Four pillars carry the top plate of a bench centrifuge, which makes 800 a year.

Each stands upright between the base plate and the top plate, whose facing sides are 186 mm apart. Both plates have a 6.6 mm hole on the pillar's axis, and the M6 screws reach 12 mm beyond them. Sheet covers 185.7 mm high stand on the base and must not be squeezed.

Measured from the pillar's axis, the edge of an inner deck is 8 mm away and the nearest cover 9.7 mm.

People may lift the 25 kg machine by its top plate, which pulls each pillar with 25 x 9.81 / 4 = 61 N. The top plate also takes its protective earth through the pillars. They stand in room air, behind the covers.

The pillar is a plain 12 mm round bar of 6061 aluminium, turned to 186 mm. That length holds the top plate 0.3 mm clear of the covers, so the thin sheet carries nothing.

Strength does not set the diameter. At the threads, 61 N acts on π/4 x (12² - 6²) = 85 mm², which is 0.7 MPa. The 12 mm leaves a 3 mm wall round an M6 thread and 2 mm to the deck's edge. A 16 mm bar would touch the deck.

Each end has an M6 thread 16 mm deep. The screws use 12 mm of it, and the other 4 mm is for the tap's lead and chips. Both ends are the same, so the pillar can't be fitted the wrong way up.

It is left bare, because anodising would insulate the top plate from earth.

The model, in CadQuery:

```python
"""Top pillar."""

import cadquery as cq

PLINTH = 42
PLATE = 8
ROOF = 236
FLOOR = PLINTH + PLATE
PILLAR = 12
PILLAR_THREAD = 16

result = (
    cq.Workplane("XY")
    .circle(PILLAR / 2)
    .extrude(ROOF - FLOOR)
    .faces("<Z")
    .workplane()
    .hole(6, PILLAR_THREAD)
    .faces(">Z")
    .workplane()
    .hole(6, PILLAR_THREAD)
)
```
